The strings of a zither are hooked on steel pins in its tail face. The loops are sharp and must be covered, yet a teacher has to reach them with a screwdriver to change a string.

The tail face is flat, 323 mm long and 42 mm high. Measure down from its upper edge and sideways from its middle. Two rows of 2.5 mm pins, 12 and 18 mm down, stand 5.1 mm out and droop to 20.1 mm at their tips. Strings run from them up the face and over its upper edge, standing up to 1.3 mm out. Pins and strings lie within 138 mm either side of a point 2 mm toward the treble.

Pilots for 3 mm screws are 27 mm down, at the middle and 130 mm to each side. The instrument may grow by 15 mm here. It gets carried and bumped at this end. 2,000 a year.

The cover should match the wooden body and take knocks, so it is maple, 10 mm thick, over the whole tail face.

From inside it is hollowed 6 mm deep, between 6 and 22.5 mm below the upper edge and over 284 mm. That clears the pins' tips by 0.9 mm and leaves 4 mm of wood outside them. A shallower slot, 2.5 mm deep, lets the strings out over the upper edge.

The wood below the hollow stays solid. There the three screws pull against full thickness, through 3.2 mm countersunk holes.

Outer edges are rounded to R8 and corners to R9, for hands and bumps. The price is a thin lip where the round meets the string slot at the upper edge; it thickens to over 3 mm within the first millimetre.

The router hollows it from inside, then drills, cuts out and rounds it from outside. Pocket corners are R4.5 to suit the cutter. Lacquer follows.

The model, in CadQuery:

```python
"""Tail cover. Lies on its inner face; y runs along the tail, and +x is its upper edge."""

from math import cos, radians
import cadquery as cq

BACK_T = 6
FRAME_T = 32
TOP_T = 4
SKEW = 4.5
BASS_CORNER, TREBLE_CORNER = -163, 159
COVER_T, COVER_R, COVER_CORNER = 10, 8, 9
HOLLOW_L, HOLLOW_FROM, HOLLOW_TO, HOLLOW_DEPTH, HOLLOW_R, STRING_SLOT = 284, 6, 22.5, 6, 4.5, 2.5
COVER_SCREWS, COVER_SCREW_Z = (-130, 0, 130), 27
COVER_SCREW_D = 3
COVER_HOLE = 3.2
COVER_L = (TREBLE_CORNER - BASS_CORNER) / cos(radians(SKEW))
COVER_H = BACK_T + FRAME_T + TOP_T
COVER_Y = (TREBLE_CORNER + BASS_CORNER) / 2

hollow = (
    cq.Workplane("XY")
    .center(COVER_H / 2 - (HOLLOW_FROM + HOLLOW_TO) / 2, -COVER_Y)
    .rect(HOLLOW_TO - HOLLOW_FROM, HOLLOW_L)
    .extrude(HOLLOW_DEPTH)
    .edges("|Z")
    .fillet(HOLLOW_R)
)
string_slot = (
    cq.Workplane("XY")
    .center(COVER_H / 2, -COVER_Y)
    .rect(2 * (HOLLOW_FROM + HOLLOW_R), HOLLOW_L)
    .extrude(STRING_SLOT)
)

result = (
    cq.Workplane("XY")
    .rect(COVER_H, COVER_L)
    .extrude(COVER_T)
    .edges("|Z")
    .fillet(COVER_CORNER)
    .faces(">Z")
    .edges()
    .fillet(COVER_R)
    .cut(hollow)
    .cut(string_slot)
    .faces(">Z")
    .workplane(origin=(0, 0, COVER_T))
    .pushPoints([(COVER_H / 2 - COVER_SCREW_Z, y) for y in COVER_SCREWS])
    .cskHole(COVER_HOLE, 2 * COVER_SCREW_D, 90)
)
```
